We need the pivot pin that joins a lifting link to the head of a loading arm. Take the head's centre plane as datum.

The head is 240 mm wide. Its bosses are bored 30 mm and hold the pin from 74.5 mm out to the faces at 120 mm. Between them the link turns on two plain bushes, 30 mm bore, from 48 to 74 mm on each side. They swing about 100° at each lift, and the pin must not turn with them.

On the right face sits a 40 mm cap with a countersunk M8 hole. On the left a flat bar, 20 by 4 mm with 9 mm holes, lies across this pin and a second one 200 mm away.

One bush can load the pin with 50 kN. Detergent and water reach it. The pin must come out on site with hand tools. Quantity: 120 a year.

The bushes need a hard, smooth, rust-resistant track, so the pin is stainless 420, turned, hardened and ground to 29.96 mm. That leaves 0.04 mm of play in a 30 mm bore.

Shear is 50 kN / 705 mm² = 71 MPa. If the boss reacts 8 mm inside its edge, the lever from the bush's middle is 21.5 mm and bending reaches about 400 MPa. The hardened steel yields far above that.

Both ends are tapped M8. A slot 20.2 mm wide and 3 mm deep crosses the left end. The flat bar lies in it and ties the two pins together, so neither can turn or slide out to the right. The cap on the right end keeps the pin from sliding out to the left.

The right end is flush with the head. The slot's floor stands 1 mm beyond the left face, so the screws tighten on the pin alone and do not squeeze the head. The pin is 244 mm long overall, with 1 mm chamfers to start it in the bores.

The part in CadQuery (millimetres):

```python
"""Head pin."""

import cadquery as cq

WELD_GAP = 0.2
PLAY = 0.04  # comes off pins and journals
HEAD = 240
PIN_D = 30
PIN_THREAD = 18
PIN_FLOAT = 1  # the slot's floor stands this far beyond the head's left face, so that the screws tighten on the pin alone
KEEPER_W = 20
KEEPER_SLOT = 3


def turned_pin(d, width, slot=0):
    """A ground pin, tapped M8 at both ends. Its +z end lies flush with the weldment; the other stands out."""
    r, top, end = (d - PLAY) / 2, width / 2, -width / 2 - PIN_FLOAT - slot
    return (
        cq.Workplane("XY", origin=(0, 0, end))
        .circle(r)
        .extrude(top - end)
        .edges("%CIRCLE")
        .chamfer(1)
        .faces(">Z")
        .workplane(origin=(0, 0, top))
        .hole(8, PIN_THREAD)
        .faces("<Z")
        .workplane(origin=(0, 0, end))
        .hole(8, slot + PIN_THREAD)
    )


width = HEAD

keeper_slot = (
    cq.Workplane("XY", origin=(0, 0, -width / 2 - PIN_FLOAT))
    .rect(PIN_D, KEEPER_W + WELD_GAP)
    .extrude(-KEEPER_SLOT)
)

result = turned_pin(PIN_D, width, KEEPER_SLOT).cut(keeper_slot)
```
